The seat of a weight bench tilts on a short strut with a 25 mm cross pin. Your piece is one of two toothed cheeks astride the sloping 75 mm square front leg; it also keeps the pin from leaving upward.

Measure x down the leg from the top end of its upper face, and z out from that face. Notch centres are at x = 147.4, 224.9 and 286.3, all at z = 19. M10 bolts cross the leg at x = 178 and 280, z = −37.5. The other cheek, made separately, offers 5 mm thick lugs for welding at x = 85–102 and 289–306. Their top is at z = 68, and they end 12 mm from the centreline on its side. The strut's arms are 95 mm apart inside.

The worst load is 4 kN in the lowest notch, shared by both cheeks, pointing down the leg and 35° into it. Expect daily use and sweat. Yearly need: 2,000.

Steel sliding on steel every day would strip any paint, so the piece is 5 mm stainless 304, laser cut and brushed. One fold along the top forms two 17 mm bridges, which are TIG welded to the other cheek's lugs. A 20 mm rail between them closes the cage over the pin.

The notches are 13 mm in radius for the 25 mm pin. Behind each, the plate comes within 8 mm of the notch centre and so hooks at least 4.5 mm over the pin. Ramps at 40° lead from one notch to the next. Tooth tips are at z = 34 and the rail's underside at 63, which leaves the pin 4 mm to pass.

The lowest notch takes the largest load, down the leg. The cheek therefore runs on to x = 340 and leaves about 40 mm of plate behind that notch. Below, a skirt reaches z = −57, around two 11 mm bolt holes.

The part in CadQuery (millimetres):

```python
"""Seat cage."""

from math import cos, dist, hypot, radians, sin, sqrt, tan
import cadquery as cq

TUBE = 75
PLATE = 5
LADDER_BEND = 6.5
M10_CLEAR = 11
PEAK = 320
HINGE_X, HINGE_Z = -6, 417  # close behind the seat, with its steel half the foam's depth under the pads' top
LEG_SLOPE = 47
SEAT_PIVOT = (171, -59)
SEAT_ARM = [(0, 0, 20), (62, 6, 16), (237, 6, 16)]
PIN_D = 25
NOTCH_PLAY = 0.5
SEATED = 0.48
SEAT_ANGLES = (30, 15, 0)
LADDER_PLAY = 1.2  # room for the tube's tolerance and coat, and the fold's scatter
LADDER_WIDTH, SKIRT, POST = TUBE + LADDER_PLAY + 2 * PLATE, -57, 17
RAIL = 20
NOTCH_R = PIN_D / 2 + NOTCH_PLAY
NOTCH_LINE = 19
TEETH = 34
HOOK = 8
RAMP = 40
SEAT_LADDER, SEAT_CAGE, SEAT_TOOTH, SEAT_BOLTS = (85, 306), 68, 23, (178, 280)
SEAT_LADDER_NOSE = 340
LADDER_SEAM = 12  # the brake can't fold so deep a U, so two halves are folded and welded across the bridges, beside the rail
SEAT_LINKAGE = (-HINGE_X, SEAT_PIVOT, SEAT_ARM[-1][:2], LEG_SLOPE)


def turned(point, angle):
    c, s = cos(radians(angle)), sin(radians(angle))
    return point[0] * c - point[1] * s, point[0] * s + point[1] * c


def pivot_over_tube(linkage, angle):
    """A strut's pivot in its ladder's coordinates, with the pad at this angle."""
    hinge, pivot, _, slope = linkage
    x, z = turned(pivot, angle)
    return turned((x + hinge, z + HINGE_Z - PEAK), slope)


def notch(linkage, angle, height=NOTCH_LINE):
    """The centre of the notch that holds a pad at this angle."""
    x, z = pivot_over_tube(linkage, angle)
    return x + sqrt((hypot(*linkage[2]) - SEATED) ** 2 - (z - height) ** 2), height


SEAT_NOTCHES = [notch(SEAT_LINKAGE, a) for a in SEAT_ANGLES]


def corners_at(body, *points):
    """The edges across the plate at these points in XZ."""
    return body.edges("|Y").filter(
        lambda e: any(dist((e.Center().x, e.Center().z), p) < 0.01 for p in points)
    )


def cheek_plane():
    """The inner face of the cheek, facing outwards."""
    return cq.Workplane("XZ", origin=(0, PLATE - LADDER_WIDTH / 2, 0))


def seat_window(top):
    """The cheek's opening and the tips of its teeth: a ramp leads down into each notch, and the tooth behind it hooks over the pin."""
    start, end = SEAT_LADDER
    first = start + POST
    window, tips, crest = cheek_plane().moveTo(first, top), [], first - HOOK
    for x, z in SEAT_NOTCHES:
        run = (TEETH - z + NOTCH_R) / tan(radians(RAMP))
        foot = min(crest + run, x - NOTCH_R * tan(radians(RAMP / 2)))
        ramp_x = max(foot - run, first)
        ramp = ramp_x, z - NOTCH_R + (foot - ramp_x) * tan(radians(RAMP))
        window = window.lineTo(*ramp).lineTo(foot, z - NOTCH_R).lineTo(x, z - NOTCH_R)
        tips.append(ramp)
        if (x, z) != SEAT_NOTCHES[-1]:
            tip = x + HOOK, TEETH
            lip = x + HOOK, z + sqrt(NOTCH_R**2 - HOOK**2)
            tips.append(tip)
        else:
            # the last wall leans from above the notch to the post
            tip = end - POST, TEETH + HOOK
            dx, dz = tip[0] - x - HOOK, tip[1] - z - HOOK
            a, b, c = dx**2 + dz**2, HOOK * (dx + dz), 2 * HOOK**2 - NOTCH_R**2
            t = (sqrt(b**2 - a * c) - b) / a
            lip = x + HOOK + t * dx, z + HOOK + t * dz
        window = window.threePointArc((x + NOTCH_R, z), lip).lineTo(*tip)
        crest = x + SEAT_TOOTH
    return window.lineTo(end - POST, top).close().extrude(PLATE), tips


def seat_side():
    """One cheek."""
    (start, end), z, nose = SEAT_LADDER, NOTCH_LINE, SEAT_LADDER_NOSE
    top = SEAT_CAGE - LADDER_BEND - PLATE
    outline = [(start, 0), (start - SKIRT, SKIRT), (nose + SKIRT, SKIRT), (nose, 0), (nose, z), (end, z + nose - end)]
    side = cheek_plane().polyline([(start, top), *outline, (end, top)]).close().extrude(PLATE)
    side = corners_at(side, *outline).fillet(6)
    window, tips = seat_window(top)
    side = side.cut(window)
    side = corners_at(side, *tips).fillet(2)
    bolts = (
        cheek_plane()
        .pushPoints([(x, -TUBE / 2) for x in SEAT_BOLTS])
        .circle(M10_CLEAR / 2)
        .extrude(PLATE)
    )
    return side.cut(bolts)


def bridge(start):
    """The folded web over one post, from the cheek to the seam."""
    outer = LADDER_BEND + PLATE
    y, z = outer - LADDER_WIDTH / 2, SEAT_CAGE - outer  # the bend's centre
    k = sqrt(0.5)
    return (
        cq.Workplane("YZ", origin=(start, 0, 0))
        .moveTo(y - outer, z)
        .threePointArc((y - outer * k, z + outer * k), (y, z + outer))
        .lineTo(LADDER_SEAM, SEAT_CAGE)
        .lineTo(LADDER_SEAM, SEAT_CAGE - PLATE)
        .lineTo(y, z + LADDER_BEND)
        .threePointArc((y - LADDER_BEND * k, z + LADDER_BEND * k), (y - LADDER_BEND, z))
        .close()
        .extrude(POST)
    )


def seat_ladder():
    """A cheek, a bridge at each end, and the rail between the bridges."""
    start, end = SEAT_LADDER
    rail = (
        cq.Workplane("XY", origin=(start + POST, 0, SEAT_CAGE - PLATE))
        .box(end - start - 2 * POST, RAIL, PLATE, centered=(False, True, False))
    )
    return seat_side().union(bridge(start)).union(bridge(end - POST)).union(rail)


result = seat_ladder()
```
